- Fifty machines a year each need one crossmember below the rear bolts of a lifting mast, in the welded base of a therapy robot.
- Datum: machine centre plane and the member's own centreline, which runs straight across.
- It ends against two 60 mm high frame tubes. Their inner faces are 390.8 mm apart on the centreline and close toward the rear, each at 40° to the machine's length.
- A 3 mm steel deck lies on top, level with the frame tubes' top faces, and is welded to the member.
- Mast bolts are screwed into 12 mm pads welded on the deck. They pull upward, about 1.3 kN each, 145 mm either side of centre and 20 mm ahead of the centreline.
- A 4 mm stop-button lead crosses it from front to rear, 70 mm left of centre and 8 mm above mid-height. It needs protection by grommets for 12 mm holes.
- Indoor use; the base is coated as a whole.

The member must fill a tapering gap and hold the mast down. Square S235 tube, 60 × 60 × 2.5, matches the height of the frame tubes, so the deck lies flat over all of them.

The load is small for this section. Each bolt acts 50 mm from the tube's end, so 1.3 kN × 0.05 m = 65 Nm, or about 6 MPa. The bolts' 20 mm offset adds a twist of 1.3 kN × 0.02 m = 26 Nm, or under 2 MPa of shear. Matching height and easy welding decide the size, not strength.

Both ends are sawn at 40° in opposite senses. The front edge is then about 441 mm long and the rear edge about 340 mm, and each end lies flat on its neighbour without packing.

A 12 mm hole runs through the front and rear walls on one axis, so the lead passes straight across. Each wall takes its own grommet. The tube is powder coated with the welded base.

CAD program (OpenSCAD, mm):

```openscad
// Mast cross tube. X runs along its centreline from the left end, so the machine's centre plane is at x = 195.4; +Y is forward and +Z up.

$fn = 96;

SMALL_GROMMET_HOLE = 12;
TUBE = 60;
TUBE_WALL = 2.5;
TUBE_R = 5;
FORK_Y = 420;
KNEE_X = -121;
KNEE_ANGLE = 40;
CROSS_TUBE_X = [-20, 100];
FOOT_LEAD_Z = 8;
DECK_CABLE_AT = [260, -70];
eps = 0.1;

module rounded_rectangle(width, height, radius) {
    offset(r = radius)
        square([width - 2 * radius, height - 2 * radius], center = true);
}

// Rectangular tube along X from 0 to length, with its ends mitred in plan.
module box_tube(width, height, wall, radius, length, mitres = [0, 0]) {
    intersection() {
        translate([-width, 0, 0])
            rotate([90, 0, 90])
                linear_extrude(length + 2 * width)
                    difference() {
                        rounded_rectangle(width, height, radius);
                        rounded_rectangle(width - 2 * wall, height - 2 * wall, max(radius - wall, 0));
                    }
        linear_extrude(height + 2, center = true)
            polygon([
                [-width * tan(mitres[0]), -width],
                [length - width * tan(mitres[1]), -width],
                [length + width * tan(mitres[1]), width],
                [width * tan(mitres[0]), width]
            ]);
    }
}

module base_tube(length, mitres = [0, 0]) {
    box_tube(TUBE, TUBE, TUBE_WALL, TUBE_R, length, mitres);
}

// The clear width between the two frame tubes.
function fork_gap(x) =
    2 * (FORK_Y - (x - KNEE_X) * tan(KNEE_ANGLE)) - TUBE / cos(KNEE_ANGLE);

length = fork_gap(CROSS_TUBE_X[1]);

difference() {
    base_tube(length, [-KNEE_ANGLE, KNEE_ANGLE]);

    // way for the foot stop's lead
    translate([length / 2 + DECK_CABLE_AT[1], 0, FOOT_LEAD_Z])
        rotate([90, 0, 0])
            cylinder(d = SMALL_GROMMET_HOLE, h = TUBE + 2 * eps, center = true);
}
```
